Acid water collects in the generator set's exhaust silencer each time it cools, so each of its two ends needs a threaded drain point. At 800 sets a year that makes 1,600.

The silencer lies level. Each end is a flat disc of 2 mm stainless 304 with a 28.2 mm hole; measure from that hole's centre on the disc's outer face. The silencer's shell passes 26.5 mm below it, and the shell's rim stands 4 mm proud of the disc. There is 150 mm free inside and 80 mm outside.

A bought plug shuts the drain: M16 × 1.5 with 12 mm of thread, a 28 mm flange with sealing washer, and a 22 mm hexagon that starts 3 mm above its seat. A spanner has to pass over the rim. The joint with the disc must hold hot exhaust gas at 0.1 bar.

The 2 mm disc would hold little more than one turn of an M16 × 1.5 thread, so the plug needs a boss. Gas pushes on it with only 0.01 N/mm² × 201 mm² = 2 N; what loads the thread is the spanner.

I turn it from 304 bar. The shape is round throughout, and the steel matches the disc, so it welds well and stands the acid water. It is passivated after welding.

The 28 mm body enters the hole with 0.1 mm play all round. A 36 mm collar stops it against the disc, covers that gap and gives the weld an edge to run round, 8.5 mm from the shell. The collar is 4 mm thick, which brings the seal face level with the rim, so the spanner passes over. The face is flat to 34 mm across and takes the whole 28 mm flange.

The thread runs through all 25 mm. About 19 mm of water stays below it.

The model, in FreeCAD:

```python
"""Condensate boss."""

import FreeCAD as App
import Part
from FreeCAD import Vector

UP = Vector(0, 0, 1)
DRAIN_THREAD = 16
DRAIN_D = 28
DRAIN_COLLAR = 36
DRAIN_PROUD = 4
DRAIN_L = 25


def turn(profile):
    """Revolves a profile of (radius, height) about the z axis."""
    points = [Vector(radius, 0, height) for radius, height in profile]
    outline = Part.makePolygon(points + points[:1])
    return Part.Face(outline).revolve(Vector(0, 0, 0), UP, 360)


r, bore, collar, inner = DRAIN_D / 2, DRAIN_THREAD / 2, DRAIN_COLLAR / 2, DRAIN_PROUD - DRAIN_L
boss = turn([
    (bore, DRAIN_PROUD),
    (collar - 1, DRAIN_PROUD),
    (collar, DRAIN_PROUD - 1),
    (collar, 0),
    (r, 0),
    (r, inner + 1),
    (r - 1, inner),
    (bore, inner),
])

result = boss
Part.show(result)
```
